A vanity cabinet stands against a bathroom wall, and its glued back must stiffen the frame while the pipes come through it. Heights are from the floor, widths from the centreline.

1. Two posts stand 642 mm apart. Each has a round-ended groove 9.2 mm wide and 7 mm deep, from 362 to 716 mm up. A rail at 720 mm has the same groove along its underside. All are centred 12.5 mm in from the wall.
2. A 31.75 mm waste pipe enters the wall at 508 mm on the centreline, with a flange 76 mm across. Two stop valves stand 101.5 mm each side, 500 to 590 mm up; hands and spanners must reach them from the cupboard.
3. An anti-tip strap 25 mm wide, centred 55 mm off the centreline, reaches the wall at 569 mm.
4. The cupboard floor's edge, 9 mm thick with its top at 383 mm, enters the inner face by 4.5 mm and carries 200 N.
5. Damp air; 1,000 a year; sheets are machined from one face.

One opening serves the waste, both valves and the strap. Separate holes would stiffen the panel more, but they would have to match every plumber's work, and the strap would need one more. At 279 mm wide the opening leaves 38 mm outside each valve's centre. It is 203 mm high, from about 442 to 644 mm, so it clears the flange by 28 mm below and the upper valves by 54 mm above. Its corners have a 10 mm radius.

Around it remain 181 mm at each side, 75 mm above and 83 mm below, a closed frame that still braces the cabinet.

The sheet is 12 mm moisture-resistant plywood, since solid wood glued at both sides would split. Lying on its wall face, it gets 9 mm tongues, 6 mm long, on the sides and top, a housing 5 mm deep for the floor, and the opening, all in one setting. The side tongues stop 14 mm short to miss the grooves' round ends.

CAD program (FreeCAD, mm):

```python
"""Back panel."""

import FreeCAD as App
import Part
from FreeCAD import Vector

WIDTH = 762
POST = 60
POST_L = 760
LIFT = 8  # the posts' lower ends stand this far above the floor
FRAME_Z = LIFT + POST_L
LONG = WIDTH - 2 * POST
RAIL_H = 48
RAIL_Z = FRAME_Z - RAIL_H
CASE_Z = LIFT + 350
SILL_H = 25
PANEL_T = 12
TONGUE, TONGUE_T, SHOULDER, PLAY = 6, 9, 14, 0.2  # tongues are routed to thickness from the cupboard face
GROOVE_W = TONGUE_T + PLAY
HOUSING = 5
HOUSING_UP = SILL_H - TONGUE_T + GROOVE_W / 2
OPENING_W, OPENING_H, OPENING_UP, OPENING_R = 279, 203, 185, 10  # 11 x 8 inch, for the waste and two stop valves on 8 inch centres
ROUTED_R = 3.5


def panel_outline(length):
    """A tongue at each side goes into a post, and the top edge into the rail."""
    high = RAIL_Z - CASE_Z
    body = Part.makeBox(length, high + TONGUE, TONGUE_T, Vector(-length / 2, 0, 0))
    tongues = Part.makeBox(
        length + 2 * TONGUE, high - 2 * SHOULDER, TONGUE_T, Vector(-length / 2 - TONGUE, SHOULDER, 0)
    )
    outline = body.fuse(tongues).removeSplitter()
    corners = [
        e
        for e in outline.Edges
        if e.BoundBox.ZLength > TONGUE_T / 2
        and abs(e.CenterOfMass.x) < length / 2 + 1
        and 1 < e.CenterOfMass.y < high
    ]
    return outline.makeFillet(ROUTED_R, corners)


def panel_field(length):
    """What stays at the sheet's full thickness, inside the tongues."""
    return Part.makeBox(length, RAIL_Z - CASE_Z, PANEL_T, Vector(-length / 2, 0, 0))


def panel(length):
    """Its wall face lies on z = 0, 8 mm from the wall, and its lower edge on y = 0, 358 mm above the floor."""
    # housing for the floor
    housing = Part.makeBox(
        length + 2 * TONGUE,
        GROOVE_W,
        HOUSING,
        Vector(-length / 2 - TONGUE, HOUSING_UP - GROOVE_W / 2, PANEL_T - HOUSING),
    )
    return panel_outline(length).fuse(panel_field(length)).cut(housing)


def back_opening():
    block = Part.makeBox(
        OPENING_W, OPENING_H, PANEL_T, Vector(-OPENING_W / 2, OPENING_UP - OPENING_H / 2, 0)
    )
    corners = [e for e in block.Edges if e.BoundBox.ZLength > PANEL_T / 2]
    return block.makeFillet(OPENING_R, corners)


result = panel(LONG).cut(back_opening()).removeSplitter()
Part.show(result)
```
